Two small servomotors in a robot's fork each drive a toothed belt, and each needs a mount that lets the belt be tensioned by ±2 mm. Coordinates start at the nominal motor axis, x roughly along the belt. The fork offers two coplanar lands beyond x = ±24, with M4 threads at x = ±30, y = ±13. The 40 mm square motor hangs in the window between them, its flange level with the lands and its shaft pointing outward. It has a 30 mm pilot, 2.5 high, and four 4.5 mm holes on a 46 mm circle at 45°; its screws come from the motor's side. The belt runs from 12 mm above the lands and pulls with up to 140 N. Yearly need: 600.

A flat plate across the window is enough: the motor hangs under it, and the plate slides on the lands. It is laser-cut from 4 mm S235, tapped in a jig and zinc plated.

Thickness comes from two sides. The motor's screws thread into the plate, and 4 mm gives M4 one diameter of thread while covering the 2.5 mm pilot. A 4 mm screw head on top then ends 8 mm above the lands, 4 mm below the belt.

The plate measures 76 x 42 mm. Four slots, 4.5 mm wide with centres 4 mm apart, lie along x over the fork's threads and give the ±2 mm. Pilot hole (30.2 mm) and threads keep the motor in place on the plate, so tensioning moves both together and the shaft stays square to the belt.

CAD program (CadQuery, mm):

```python
"""Motor plate."""

import cadquery as cq

CLEARANCE = {4: 4.5}  # ISO 273 medium


def grid(xs, ys):
    return [(x, y) for x in xs for y in ys]


# The wrist motor's flange
PILOT = 30
PCD = 46
SCREW = 4

PLATE_T = 4
PLATE_SLOTS = grid((-30, 30), (-13, 13))


def motor_plate_blank():
    return (
        cq.Workplane("XY")
        .box(76, 42, PLATE_T, centered=(True, True, False))
        .edges("|Z")
        .fillet(4)
        .cut(cq.Workplane("XY").circle(PILOT / 2 + 0.1).extrude(PLATE_T))
        .cut(
            cq.Workplane("XY")
            .pushPoints(PLATE_SLOTS)
            .slot2D(4 + CLEARANCE[SCREW], CLEARANCE[SCREW])
            .extrude(PLATE_T)
        )
    )


motor_plate_holes = (
    cq.Workplane("XY")
    .polarArray(PCD / 2, 45, 360, 4)
    .circle(SCREW / 2)
    .extrude(PLATE_T)
)

result = motor_plate_blank().cut(motor_plate_holes)
```
